Each landing leg of a 10 kg unmanned aircraft ends in a strip of aluminium, painted black. It needs a foot that touches the ground in its place.

- The strip's end is 14 mm wide and 5 mm thick, cut square.
- It comes down at 72° to the ground. The middle of its end face is 5.05 mm above ground level; that point is the datum.
- The foot must touch the ground at exactly 0, so that the aircraft stands level.
- Landing load: 185 N upward on one leg.
- It lands on grass, gravel and concrete, in dry weather, from -10 to 45 °C.
- It must be replaceable when worn.
- 240 a year, two to an aircraft.

The foot must reach the ground from a sloping strip and protect it from stones. I make it a blind cap in sintered PA12, which is tough. At 240 a year a mould for so small a piece isn't needed.

The nose is a half-round of 5.05 mm radius, centred on the middle of the strip's end face. The foot therefore touches at ground level whatever the strip's exact slope, as long as its end keeps its height.

The pocket is 14.2 x 5.2 mm and 11 mm deep, with 0.1 mm a side for glue. The paint is sanded off the strip's last 11 mm first, so that the glue holds on metal. A worn cap can be cut off and another bonded on. The walls are 1.4 mm at the edges and 2.45 mm on the faces, which makes the cap 17 mm wide and 10.1 mm thick.

The strip's end bears on the pocket's floor: 185 N / (14 × 5) = 2.6 MPa, little for nylon.

CAD program (FreeCAD, mm):

```python
"""Leg shoe. A cap over the leg's end, which reaches the ground.

The origin is the middle of the strip's end face, and x runs on down the strip.
LEG and FOOT are places in the aircraft, with z up from the ground.
"""

import FreeCAD as App
import Part
from FreeCAD import Vector

PLAY = 0.2
LEG_Y, LEG_T, LEG_W = 380, 5, (28, 14)
LEG_R = 7 * LEG_T  # inside both bends, which lie across the sheet's grain: the hard temper cracks in tighter ones
LEG_RUN, LEG_TURN = (42, 136, 35), (74, 18)  # three straights and the two bends between them
LEG = App.Placement(Vector(28, LEG_Y, 160), App.Rotation(Vector(0, 1, 0), -20))  # the inner end of the leg's top face


def leg_places():
    """Where each straight of the leg begins, on its top face."""
    places, outside = [App.Placement()], LEG_R + LEG_T
    for run, turn in zip(LEG_RUN, LEG_TURN):
        bend = App.Placement(Vector(run, 0, -outside), App.Rotation(Vector(0, 1, 0), turn))
        places.append(places[-1] * bend * App.Placement(Vector(0, 0, outside), App.Rotation()))
    return places


FOOT = LEG * leg_places()[-1] * App.Placement(Vector(LEG_RUN[-1], 0, -LEG_T / 2), App.Rotation())

radius = FOOT.Base.z
width = LEG_W[1] + 3
y = -width / 2
sides = Part.makePolygon([
    Vector(0, y, radius),
    Vector(-11, y, radius),
    Vector(-11, y, -radius),
    Vector(0, y, -radius),
])
nose = Part.Arc(Vector(0, y, -radius), Vector(radius, y, 0), Vector(0, y, radius)).toShape()
part = Part.Face(Part.Wire(sides.Edges + [nose])).extrude(Vector(0, width, 0))

pocket_w, pocket_t = LEG_W[1] + PLAY, LEG_T + PLAY
part = part.cut(Part.makeBox(20, pocket_w, pocket_t, Vector(-20, -pocket_w / 2, -pocket_t / 2)))

result = part
Part.show(result)
```
